This plate joins a swinging drive wheel to its slewing ring and carries the steering gear. Origin: steering axis, underside; y along the axle.

- Slewing ring at z = 12: spigot 119.96 × 3 mm, eight M8 on 140 mm; its 6 mm pin stands out 5 mm, at radius 80, 292.5°.
- Wheel supports at z = 0, y = ±60.5: each four M10 at x = ±36.5 and ±67.5, and 8 mm dowels at x = ±52.
- Gearmotor at (120.2, −104.5), encoder at (−120.2, −104.5): 45 mm pilots, four M5 on 58 mm.
- Two limit switches seated at z = 8: M4 pairs 23 mm apart, 175 mm out, 20° each side of −y.
- M8 stop screws at radius 108, at 17.4° and 117.6°.
- A 51 mm wide cable trough rises through it between y = −20 and −60, held by two M4 at x = ±37.5, y = −16 in the spigot seat's floor.
- M8 lifting eyes, M4 cable clips, and an M6 grease nipple from below, in line with the ring's 4 mm grease way at radius 80, 22.5°.
- Load: 14.7 kN up through the supports, 5.8 kN sideways at the floor, 212 mm below.
- 600 a year.

The supports stand largely under the slewing ring, so most of the load passes straight up and plain S355 is enough. What matters is flatness, because a bent seat would pinch the balls. The blank is plasma-cut from 15 mm and faced on both sides to 12. Spigot seat, both pilots, dowel holes and outline are then milled in one set-up, which keeps the pinion's centre distance true.

The M10 screws sit under the ring, so their heads are sunk 6.5 mm, and 5.5 mm of plate stays under them. Each support has one round dowel hole and one slot, so that hole spacing cannot bind.

The trough gets a 52 × 43 mm window whose lower edge is rounded to 2 mm, since leads bend round it. A 4 mm recess brings the switches to their height. Two lobes reach out to y = −198 to carry them.

The model, in CadQuery:

```python
"""Main plate. Faced on both sides: the slewing ring and the supports bear on them."""

from math import asin, cos, degrees, radians, sin, tan
import cadquery as cq

CLEARANCE = {3: 3.4, 4: 4.5, 5: 5.5, 6: 6.6, 8: 9, 10: 11}
HEAD = {3: 5.5, 4: 7, 5: 8.5, 6: 10, 8: 13, 10: 16}  # ISO 4762
LOW_HEAD = 6  # the M10 screws are DIN 7984, which leaves 5.5 of the plate under their heads
COUNTERBORE = {5: (9.5, 5.5), 8: (14.5, 8.5), 10: (17, LOW_HEAD + 0.5)}  # diameter, depth
SLIP = 0.03
EDGE = 0.5  # room under the ring's spigot
PLATE_T = 12
STEER_RANGE = 120
STEER_MODULE, RING_TEETH, PINION_TEETH = 2.5, 108, 19  # 5.7:1 with a stock hob
PINION_SHIFT = 0.2
RING_HOLES = 8
INNER_BOLT_R = 70
SPIGOT_R, SPIGOT_H = 60, 3
PLUG_ANGLE = 292.5
PLUG_PIN_R = 80
PLUG_PIN_D = 6
PLUG_PIN_OUT = 5
NIPPLE_ANGLE = 22.5
NIPPLE_R = 80
SWITCH_ANGLE, SWITCH_R, SWITCH_HOLES = 20, 175, 23  # angle off -y, radius, hole spacing
STOP_R = 108
STOP_ANGLE = 247.5
STOP_OVERRUN = 3
STOP_ANGLES = [STOP_ANGLE + side * (STEER_RANGE + STOP_OVERRUN + 2 * degrees(asin(HEAD[8] / 2 / STOP_R))) for side in (1, -1)]
PLATE_R, LOBE_Y, LOBE_X, SHOULDER_Y, SHOULDER_R, LOBE_R = 170.5, -198, 96, -144, 34, 12
NOTCH_X, NOTCH_Y, NOTCH_R, LOBE_TIP_R = 37, -159, 14, 6
RECESS_Y, RECESS_ANGLE, RECESS_R, RECESS_DEPTH = -122, 30, 8, 4
PINION_R, PINION_ANGLE = STEER_MODULE * ((RING_TEETH + PINION_TEETH) / 2 + PINION_SHIFT), 41
PINION_X, PINION_Y = PINION_R * cos(radians(PINION_ANGLE)), -PINION_R * sin(radians(PINION_ANGLE))
UNIT_PILOT_R, UNIT_BOLT_R = 22.5, 29  # reducer and encoder cup: 45 pilot, 4 x M5 on 58
EYE_HOLES = [(x, y) for x in (-147, 147) for y in (-41, 41)]  # M8, for lifting eyes
WINDOW_W, WINDOW_L, WINDOW_Y, WINDOW_CORNER = 52, 43, -39.5, 5.5  # for the harness
WINDOW_EDGE = 2  # radius of its lower edge, round which the upper leads bend
GUARD_SCREWS = [(-37.5, -16), (37.5, -16)]
SPIGOT_ROOM, PLUG_PIN_ROOM = SPIGOT_H + EDGE, (PLUG_PIN_D + 0.5, PLUG_PIN_OUT + 1)
SUPPORT_IN = 48
SUPPORT_T = 25
SUPPORT_SCREW_X, SUPPORT_DOWEL_X, SUPPORT_SCREW_Y = (-67.5, -36.5, 36.5, 67.5), (-52, 52), SUPPORT_IN + SUPPORT_T / 2  # 4 x M10
DOWEL_D = 8
DOWEL_SLOT = 9
CLIP_REACH = 9
CLIPS = [(4, 54, -122, 50), (4, -54, -122, 130), (6, 55, -94, -90), (6, -55, -94, -90), (6, -100, 45, 180), (6, -100, -25, 180)]  # cable, x, y, the tab's heading


def polar(r, angle):
    return r * cos(radians(angle)), r * sin(radians(angle))


def plate_blank():
    half = [(PLATE_R, SHOULDER_Y, SHOULDER_R), (LOBE_X, LOBE_Y, LOBE_R), (NOTCH_X, LOBE_Y, LOBE_TIP_R), (NOTCH_X, NOTCH_Y, NOTCH_R)]
    corners = half + [(-x, y, r) for x, y, r in half[::-1]]
    blank = (
        cq.Workplane("XY")
        .polyline([(PLATE_R, 0), *[corner[:2] for corner in corners], (-PLATE_R, 0)])
        .threePointArc((0, PLATE_R), (PLATE_R, 0))
        .close()
        .extrude(PLATE_T)
    )
    for x, y, r in corners:
        blank = blank.edges("|Z").edges(cq.selectors.NearestToPointSelector((x, y, PLATE_T / 2))).fillet(r)
    return blank


def recess():
    """The switches' recess; it runs out past the lobes."""
    corners = [(side * y * tan(radians(RECESS_ANGLE)), y) for side, y in ((1, RECESS_Y), (1, LOBE_Y - 20), (-1, LOBE_Y - 20), (-1, RECESS_Y))]
    return (
        cq.Workplane("XY", origin=(0, 0, PLATE_T - RECESS_DEPTH))
        .polyline(corners)
        .close()
        .extrude(RECESS_DEPTH)
        .edges("|Z")
        .edges(">Y")
        .fillet(RECESS_R)
    )


UNIT_CENTRES = [(PINION_X, PINION_Y), (-PINION_X, PINION_Y)]
UNIT_SCREWS = [(x + polar(UNIT_BOLT_R, angle)[0], y + polar(UNIT_BOLT_R, angle)[1]) for x, y in UNIT_CENTRES for angle in (0, 90, 180, 270)]
SUPPORT_SCREWS = [(x, side * SUPPORT_SCREW_Y) for side in (-1, 1) for x in SUPPORT_SCREW_X]
SUPPORT_DOWELS = [(x, side * SUPPORT_SCREW_Y) for side in (-1, 1) for x in SUPPORT_DOWEL_X]
CLIP_SCREWS = [(x + polar(CLIP_REACH, heading)[0], y + polar(CLIP_REACH, heading)[1]) for _, x, y, heading in CLIPS]
SWITCH_HEADINGS = [-90 + side * SWITCH_ANGLE for side in (1, -1)]
SWITCH_SCREWS = [
    (cq.Location((0, 0, 0), (0, 0, 1), heading) * cq.Location((SWITCH_R, side * SWITCH_HOLES / 2, 0))).toTuple()[0][:2]
    for heading in SWITCH_HEADINGS
    for side in (-1, 1)
]
RING_SCREWS = [polar(INNER_BOLT_R, k * 360 / RING_HOLES) for k in range(RING_HOLES)]
PLATE_STOPS = [polar(STOP_R, angle) for angle in STOP_ANGLES]
PLATE_THREADS = {8: RING_SCREWS + EYE_HOLES + PLATE_STOPS, 6: [polar(NIPPLE_R, NIPPLE_ANGLE)], 4: SWITCH_SCREWS + CLIP_SCREWS + GUARD_SCREWS}


def window():
    return (
        cq.Workplane("XY")
        .center(0, WINDOW_Y)
        .rect(WINDOW_W, WINDOW_L)
        .extrude(PLATE_T)
        .edges("|Z")
        .fillet(WINDOW_CORNER)
    )


window_rim = cq.selectors.BoxSelector(
    (-WINDOW_W / 2 - 1, WINDOW_Y - WINDOW_L / 2 - 1, -1),
    (WINDOW_W / 2 + 1, WINDOW_Y + WINDOW_L / 2 + 1, 1),
    boundingbox=True,
)

plate = plate_blank().cut(recess()).cut(window()).edges(window_rim).fillet(WINDOW_EDGE)
plate = (
    plate.faces(">Z")
    .workplane(origin=(0, 0, 0))
    .hole(2 * SPIGOT_R, SPIGOT_ROOM)
    .pushPoints(UNIT_CENTRES)
    .hole(2 * UNIT_PILOT_R)
    .pushPoints(UNIT_SCREWS)
    .cboreHole(CLEARANCE[5], *COUNTERBORE[5])
    .pushPoints(SUPPORT_SCREWS)
    .cboreHole(CLEARANCE[10], *COUNTERBORE[10])
    .pushPoints([polar(PLUG_PIN_R, PLUG_ANGLE)])
    .hole(*PLUG_PIN_ROOM)
    .pushPoints(SUPPORT_DOWELS[::2])
    .hole(DOWEL_D + SLIP)
    .pushPoints(SUPPORT_DOWELS[1::2])
    .slot2D(DOWEL_SLOT, DOWEL_D + SLIP)
    .cutBlind(-PLATE_T)
)
for d, spots in PLATE_THREADS.items():
    plate = plate.pushPoints(spots).hole(d)

result = plate
```
